This piece holds a small servo motor in the side of a robot's forearm and lets its toothed belt be tightened. The datum is the motor's axis with the belt taut. The motor is 60 mm square, with a 50 mm pilot and four M5 screws on a 70 mm circle, put in from the motor's side. It passes through a window in an aluminium wall, which has four M5 threads at 20 mm ahead and behind, 40 mm above and below. The motor must move 8 mm toward the driven pulley, to slip the belt on, and 2 mm away from it. The belt may pull with 150 N. A cover leaves 100 mm of height, and its bosses begin 51 mm ahead of the datum. 300 are wanted each year.

A flat plate does the whole job, so it is cut by laser from 4.76 mm S235 and zinc plated. Steel matters for the threads: the motor's M5 screws come from behind and find nearly one diameter of thread in the plate itself, so no nuts are needed under the belt.

Four slots, 5.5 mm wide and with 10 mm between end centres, let the plate slide. They sit 3 mm off the wall's threads, since the travel is 8 mm one way and 2 the other. Four M5 screws with washers clamp it, and their friction is far above 150 N.

The plate measures 84 by 94 mm. Pushed fully forward, its edge lies 42 + 8 = 50 mm ahead of the datum and stays clear of the bosses. The pilot hole is 50.3 mm. The threads are drilled and tapped in a jig after cutting.

CAD program (CadQuery, mm):

```python
"""Motor plate. The motor's axis is the z axis; ahead, toward the driven pulley, is -x."""

import cadquery as cq

PLATE = 4.76
PILOT, CIRCLE, SCREW = 50, 70, 5  # the motor's pilot, bolt circle and screws
BELT_TRAVEL = (8, 2)  # of a motor in its slots from where the belt is taut: in, out
MOTOR_PLATE, MOTOR_PLATE_BOLTS = (84, 94), (20, 40)
SLOT_WIDE = 5.5  # clearance of an M5 screw
SLOT_LONG, SLOT_OFF = sum(BELT_TRAVEL), (BELT_TRAVEL[0] - BELT_TRAVEL[1]) / 2

result = (
    cq.Workplane("XY")
    .box(*MOTOR_PLATE, PLATE, centered=(True, True, False))
    .edges("|Z")
    .fillet(6)
    .faces(">Z")
    .workplane(origin=(0, 0, PLATE))
    .hole(PILOT + 0.3)
    .polarArray(CIRCLE / 2, 45, 360, 4)
    .hole(SCREW)
    .center(SLOT_OFF, 0)
    .rarray(2 * MOTOR_PLATE_BOLTS[0], 2 * MOTOR_PLATE_BOLTS[1], 2, 2)
    .slot2D(SLOT_LONG + SLOT_WIDE, SLOT_WIDE)
    .cutThruAll()
)
```
